The reset button of a tug looks upward from a small shelf on its front. This part closes the space under the shelf. Positions: y out from the front strip's face, z up from the floor.

- It sits on the strip's flat face, centred under the shelf.
- The shelf is a separate 2 mm plate, 57 mm wide. Its underside starts at z 444 on the strip and falls outward at 16°. Its front edge has a lip, bent down to about z 417 at y 52.
- The shelf is fitted later, from above, and must come off again. Its tail, 52 mm wide and 2 mm thick, goes down the strip's face to z 416 inside this part, and is screwed on from behind the strip.
- The button's barrel and its 28 mm nut hang below the shelf, 29 mm out, down to z 410. The lead leaves through the strip at z 398.
- Splashes must run off, and trolleys or clothing must not catch underneath.
- Thumb pressure is carried by the shelf. 120 a year.

The space needs a front and two sides, open at the top for the shelf. I fold that from one 2 mm S235 blank with two bends; the sides' rear edges are welded to the strip, from outside, to leave the shelf's tail free. Water that gets in must run out below the lead's hole. A front that ends about 2 mm off the strip would let it out, but a hem that slides up the strip could catch behind that edge. So the front runs down until it touches the strip, and is welded there from below. A notch in the middle of that edge, 10 mm wide and 4 mm high, stays open as the drain.

The front leans out at 34°, from the strip near z 343 to 51 mm out at z 415. Anything that slides up the tug is then guided outward, and there is no flat underside. It ends just under the shelf's lip and flush with its outer edge, with a gap of under 2 mm between them. At 30°, with its top edge tucked behind the lip, the lip's lower edge would stand 4.5 mm off the front, and a hem or a trolley's edge that slides up could catch there. Water drips off the lip outside the front, whose top edge, cut square, sheds it outward too.

At 57 mm it is as wide as the shelf. Inside, 53 mm remain for the shelf's 52 mm tail, the 28 mm nut and the lead.

The sides' upper edges follow the shelf at 16° and stop 0.2 mm below it. The shelf can then be lifted off without scraping, and the joint looks closed as far as the sides reach. That is 49 mm out; sides that end at 43 mm would leave an opening of about 10 x 14 mm behind the lip on each side. The lip still clears them by 1 mm when the shelf is lifted. A slit stays open behind the lip, 1 mm wide at the bottom and nearly 4 mm at the top. The part is coated together with the strip after welding.

The model, in CadQuery:

```python
"""Pocket. The wedge under the reset button: a slanted face with two sides, welded to the strip. z is up from the floor; y = 0 is the strip's face, and outward is -y."""

import math
import cadquery as cq

SKIN = 2
POCKET_W = 57
POCKET_OUT = 54
POCKET_Z = (340, 446)
POCKET_TILT = 16


def spot(place, x=0, y=0, z=0):
    return (place * cq.Location((x, y, z))).toTuple()[0]


POCKET_TOP = cq.Location((0, 0, POCKET_Z[1]), (POCKET_TILT, 0, 0))   # the shelf's upper face, from the strip outward

top = spot(POCKET_TOP, 0, -POCKET_OUT - 4, -14)    # the lower outer edge of the shelf's lip: the front lies flush with it, and ends 2 short of it
lean = math.degrees(math.atan2(-top[1], top[2] - POCKET_Z[0]))
face = cq.Location((0, 0, POCKET_Z[0]), (lean, 0, 0))
length = math.hypot(top[1], top[2] - POCKET_Z[0])
start = face * cq.Location((0, 0, 3))    # the front starts here, where its inner edge touches the strip

inside = (
    cq.Workplane("XY")
    .box(POCKET_W - 2 * SKIN, 70 - SKIN, length + 20, centered=(True, False, False))
    .edges("|Z and <Y").fillet(SKIN)
    .translate((0, SKIN, 0))
)
channel = (
    cq.Workplane("XY")
    .box(POCKET_W, 70, length + 20, centered=(True, False, False))
    .edges("|Z and <Y").fillet(2 * SKIN)
    .cut(inside)
)

corners = [spot(face, 0, -1, 3), spot(face, 0, 3 * math.tan(math.radians(lean)), 3), spot(POCKET_TOP, 0, -0.6, -SKIN - 0.2),
           spot(POCKET_TOP, 0, 2.4 - POCKET_OUT, -SKIN - 0.2), spot(face, 0, 2.2, length - 2), spot(face, 0, -1, length - 2)]
side = (
    cq.Workplane("YZ")
    .polyline([(min(y, 0), z) for _, y, z in corners]).close()
    .extrude(POCKET_W, both=True)
)
drain = cq.Workplane(obj=cq.Workplane("XY").box(10, 6, 8).val().moved(start))    # the drain, 10 wide and 4 high

result = cq.Workplane(obj=channel.val().moved(start)).intersect(side).cut(drain)
```
